- Front wall of a wide drawer's box, hidden behind a separate decorative face. 600 a year.
- Datum: middle of the lower edge.
- Sides: 15 mm thick, 96 mm high, outer faces 457 mm apart. Each ends in three dovetails at heights 22, 50 and 78 mm: 8 mm thick, 10 mm long, 13.8 mm wide at the tip, with 14° flanks and roots rounded to 1.6 mm.
- Bottom: a 6 mm lip centred 22 mm up, entering 5.5 mm.
- Face: fixed from inside with 4 mm screws 179 mm left and right, 48 and 80 mm up. It must be adjustable by 2 mm each way.
- Handle: two M4 screws 128 mm apart, 56 mm up, with 16 mm washers.
- Load: the hand's pull, with 300 N in the drawer.
- Damp air.

Every opening of the drawer pulls this wall away from its sides. The dovetails hold that pull by their shape, and the glue only has to keep them seated.

I use pine, 457 × 96 × 15 mm, with the grain along the wall. The sockets are 10 mm deep from the inner face, so 5 mm of wood closes them at the front. Their inner ends are round, as the cutter leaves them, and the sides' thicker shoulders cover them.

The bottom's groove is 6.2 mm wide and 6 mm deep, which keeps 9 mm of wall behind it. It runs right through, because the lowest tails hide its ends.

All six screw holes are 8 mm wide. A 4 mm screw can then shift 2 mm each way while the face is set, and washers or washer heads bridge the holes. The wall is routed lying flat, then varnished, with the sockets, the groove and the other glue faces masked.

The model, in CadQuery:

```python
"""Wide box front, lying with its inner face up: y runs up the wall from its lower edge, and z = 0 is its outer face."""

from math import radians, tan
import cadquery as cq

MID_BAY, BAY_H = 468, 158
GROOVE = 6
PLAY = 0.2
BOX_H = 96
WALL = 15
BOX_LIFT = 23
BOX_SIDE_GAP = 5.5
BOTTOM_T, BOTTOM_LIP, RECESS = 12, 6, 13  # the runners lie in the recess under the rebated bottom
TAIL_W, TAIL_L, TAIL_ANGLE, TAIL_PITCH, TAILS = 14, 10, 14, 28, 3  # half-blind dovetails
TAIL_T = 8
SOCKET_CHAMFER = 2  # clears the round roots of the tails
FRONT_SCREW_IN, FRONT_SCREW_ROWS = 55, (-8, 24)  # from the bay's wall and the front's middle
FRONT_HOLE = 8  # oversize in the box, so that a front can be set 2 each way in its opening
PULL_PITCH = 128
FRONT_Z, BOX_FLOOR = BAY_H / 2 - BOX_LIFT, RECESS + BOTTOM_T  # above the box's lower edge
BOX_GROOVE = BOX_FLOOR - BOTTOM_LIP / 2
TAIL_ROWS = [BOX_GROOVE + k * TAIL_PITCH for k in range(TAILS)]  # the lowest tail covers the groove
TAIL_SLOPE = tan(radians(TAIL_ANGLE))
TAIL_NECK = TAIL_W - 2 * TAIL_L * TAIL_SLOPE
BOTH = (-1, 1)


def box_width(bay):
    return bay - 2 * BOX_SIDE_GAP


def dovetail_socket():
    """z = 0 is its floor and x = 0 the outside of the box; the side's shoulder covers its round end."""
    tail = cq.Workplane("XY").slot2D(2 * TAIL_T + TAIL_W, TAIL_W).extrude(TAIL_L, taper=TAIL_ANGLE)
    chamfer = (
        cq.Workplane("XY")
        .workplane(offset=TAIL_L - SOCKET_CHAMFER)
        .slot2D(2 * TAIL_T + TAIL_NECK, TAIL_NECK)
        .extrude(SOCKET_CHAMFER, taper=-45)
    )
    return tail.union(chamfer)


def front_screws(bay, inset=FRONT_SCREW_IN):
    return [(s * (bay / 2 - inset), y) for s in BOTH for y in FRONT_SCREW_ROWS]


bay = MID_BAY

width, socket = box_width(bay), dovetail_socket()
part = cq.Workplane("XY").box(width, BOX_H, WALL, centered=(True, False, False))
for s in BOTH:
    for y in TAIL_ROWS:
        part = part.cut(socket.translate((s * width / 2, y, WALL - TAIL_L)))

groove = (
    cq.Workplane("XY", origin=(0, BOX_GROOVE, WALL))
    .rect(width, BOTTOM_LIP + PLAY)
    .extrude(-GROOVE)
)
part = part.cut(groove)

holes = (
    cq.Workplane("XY", origin=(0, FRONT_Z, 0))
    .pushPoints([(s * PULL_PITCH / 2, 0) for s in BOTH] + front_screws(bay))
    .circle(FRONT_HOLE / 2)
    .extrude(WALL)
)
result = part.cut(holes)
```
